This is the left-hand rail, looking uphill, of a belt conveyor's 41° section. Measure s uphill from the lower knee's corner and depth from the rail's top, in mm. The rail's outside is 300 from the centreline.

- Lower knee plate, outside: M10 at s 18 and 110, 20 and 115 deep.
- Upper knee plate, outside: M10 at 3,648, 20 and 62 deep, and at 3,657, 115 deep; 12 mm pins at 3,682, 19 and 116 deep, 3.7 kN each.
- Return wheels: M12 at 1,000, 1,900 and 2,800, 112 deep.
- Ties: inside, every 560 from 170.
- M8, 280 from the centreline: guard on top, 220 to 3,580 every 280; below, stands at 880 and 2,940 ± 40, trays at 210, 770, 1,050, 1,810, 2,010, 2,770, 3,050 and 3,610, flap at 64.
- A 528 wide bed drops in. Cleats hang 124 deep.

Dry hall. Keep it light. 60 a year.

Weight decides the section. A rolled 140 channel at 16 kg/m would weigh 59 kg over 3.7 m. I fold a channel 135 × 34 × 3 from S235 sheet: 574 mm² × 7.85 gives 4.5 kg/m, about 17 kg.

The web is 135 deep, so the cleats stay 11 mm inside its lower edge. The flanges point inward and leave 532 mm between the two rails' tips, 2 mm a side for the bed. Each flange is flat from 8 to 34 mm, which seats an M8 weld nut's 22.5 mm flange on the bolt line, 20 mm in.

The laser cuts the bolt holes with the outline: 9 mm for M8, 11 mm for M10, and 15 mm for the pilots of the return wheels' weld nuts. The two pin holes are drilled to 12 mm in a jig, because play there would let the upper knee tilt. Each pin presses on the web with 3,700/(12 × 3) = 103 N/mm². The ties are welded to the web, and the section is then powder coated.

The model, in build123d:

```python
"""Near incline rail."""

import math
from build123d import *

NEAR, FAR = -1, 1
SLOPE = 41
INCLINE_L = 3760
HALF_W = 300  # to the outside of the webs
RAIL_H = 135
RAIL_T = 3
RAIL_FLANGE = 34
INCLINE_RAIL_R = 5
FLANGE_BOLT_X = 280
INCLINE_SPAN = (0, INCLINE_L - 60)
TIE = 30
TIE_HOLE = 13
INCLINE_TIES = [170 + 560 * k for k in range(7)]
INCLINE_GUARD_BOLTS = [220 + 280 * k for k in range(13)]
TRAY_NOTCH = 140  # the rims are cut away at a stand
MIDDLE_TRAY_BOLTS = [100, 860]  # from the joint of the two middle trays
END_TRAY_BOLTS = [180, 740]  # from the joint with the middle tray
FLAP_BOLT = 64
LOWER_BOLTS = [(s, n) for s in (-62, 18, 110) for n in (-20, -115)]
UPPER_BOLTS = [(s, n) for s in (-112, 112) for n in (-20, -62)]
UPPER_PINS = [(s, n) for s in (-78, 78) for n in (-19, -116)]  # they carry the overhung head, 360 N m on the motor's side
PIN_D = 12
WHEEL_ARC = 160  # the three wheels of a knee stand on this radius
RETURN_N = -115  # axes of the upper knee's wheels; the return run passes both knees at their level
INCLINE_WHEELS = [(1000 + 900 * k, -112) for k in range(3)]
INCLINE_STANDS = (880, 2940)
BRACKET_BOLTS = 80
FRAME_STUD_AT = (1000, -55)
CONDUIT_D = 20
WEB_GLAND_N = -55
GLAND_HOLE = 16.2
CLIP_N = -55
INCLINE_CLIPS = [(190 + 280 * k, CLIP_N) for k in range(2)]
DROP_CLIPS = [(s, -75) for s in (1175, 1040)]
CLEAR = {4: 4.5, 5: 5.5, 6: 6.6, 8: 9, 10: 11, 12: 13.5}
PILOT_HOLE = 15
INCLINE_TAPS = INCLINE_CLIPS + DROP_CLIPS
TRAY_MIDDLE = sum(INCLINE_STANDS) / 2
TRAY_JOINT = (INCLINE_STANDS[1] - INCLINE_STANDS[0] - TRAY_NOTCH) / 2
CROSSING_S = INCLINE_TIES[2] + TIE - TIE_HOLE + CONDUIT_D / 2
RAIL_GLAND = (CROSSING_S, WEB_GLAND_N)
HALF_SLOPE = math.radians(SLOPE / 2)
UPPER_STUB_S = (WHEEL_ARC - RETURN_N) * math.tan(HALF_SLOPE)
INCLINE_PINS = [(INCLINE_L + s, n) for s, n in UPPER_PINS if s < 0]


def folded(plane, points, t, r=None):
    """Section of folded sheet that lies left of the points; the inside radius is r, or else one thickness."""
    line, r = [Vector(p) for p in points], r or t
    lefts = [Vector(a.Y - b.Y, b.X - a.X).normalized() for a, b in zip(line, line[1:])]
    back = [p + (a + b) * (t / (1 + a.dot(b))) for p, a, b in zip(line, lefts[:1] + lefts, lefts + lefts[-1:])]
    with BuildSketch(plane) as section:
        Polygon(*[(p.X, p.Y) for p in line + back[::-1]], align=None)
        for k in range(1, len(line) - 1):
            inside, outside = (back[k], line[k]) if lefts[k - 1].cross(lefts[k]).Z > 0 else (line[k], back[k])
            fillet(section.vertices().sort_by_distance(inside)[0], r)
            fillet(section.vertices().sort_by_distance(outside)[0], r + t)
    return section.sketch


def across(s):
    """The cross-section at s; its normal points to the tail."""
    return Plane.XZ.offset(-s)


def circles(plane, d, points):
    with BuildSketch(plane) as holes:
        with Locations(*points):
            Circle(d / 2)
    return holes.sketch


def bracket_bolts(stands):
    return [s + k * BRACKET_BOLTS / 2 for s in stands for k in (-1, 1)]


INCLINE_TRAY_HOLES = [TRAY_MIDDLE + k * s for k in (-1, 1) for s in MIDDLE_TRAY_BOLTS + [TRAY_JOINT + s for s in END_TRAY_BOLTS]]
INCLINE_BOTTOM_HOLES = bracket_bolts(INCLINE_STANDS) + INCLINE_TRAY_HOLES + [FLAP_BOLT]


def rail(side, span, top_holes, bottom_holes, web_holes, inset=0, height=RAIL_H, wheels=(), clips=(), r=RAIL_T):
    """Channel with its flanges inward. The origin lies on the outer top edge of the section's rails, at s = 0."""
    web, tip, bolt_x = -side * inset, -side * RAIL_FLANGE, side * (FLANGE_BOLT_X - HALF_W)
    outline = [(tip, -inset), (web, -inset), (web, -inset - height), (tip, -inset - height)]
    with BuildPart() as channel:
        extrude(folded(across(span[1]), outline[::-side], RAIL_T, r), amount=span[1] - span[0])
        for n, holes in ((-inset, top_holes), (-inset - height, bottom_holes)):
            if holes:
                extrude(circles(Plane.XY.offset(n), CLEAR[8], [(bolt_x, s) for s in holes]), amount=RAIL_T, both=True, mode=Mode.SUBTRACT)
        for d, holes in ((CLEAR[10], web_holes), (PILOT_HOLE, wheels), (4, clips if side == FAR else ())):
            if holes:
                extrude(circles(Plane.YZ, d, holes), amount=RAIL_T, both=True, mode=Mode.SUBTRACT)
    return channel.part


side = NEAR

holes = [(s, n) for s, n in LOWER_BOLTS if s > 0] + [(INCLINE_L + s, n) for s, n in UPPER_BOLTS if s < 0] + [(INCLINE_L - UPPER_STUB_S, RETURN_N)]
with BuildPart() as incline:
    add(rail(side, INCLINE_SPAN, INCLINE_GUARD_BOLTS, INCLINE_BOTTOM_HOLES, holes, wheels=INCLINE_WHEELS, clips=INCLINE_TAPS, r=INCLINE_RAIL_R))
    extrude(circles(Plane.YZ, PIN_D, INCLINE_PINS), amount=RAIL_T, both=True, mode=Mode.SUBTRACT)
    if side == FAR:
        for d, at in ((GLAND_HOLE, RAIL_GLAND), (CLEAR[6], FRAME_STUD_AT)):
            extrude(circles(Plane.YZ, d, [at]), amount=RAIL_T, both=True, mode=Mode.SUBTRACT)

result = incline.part
```
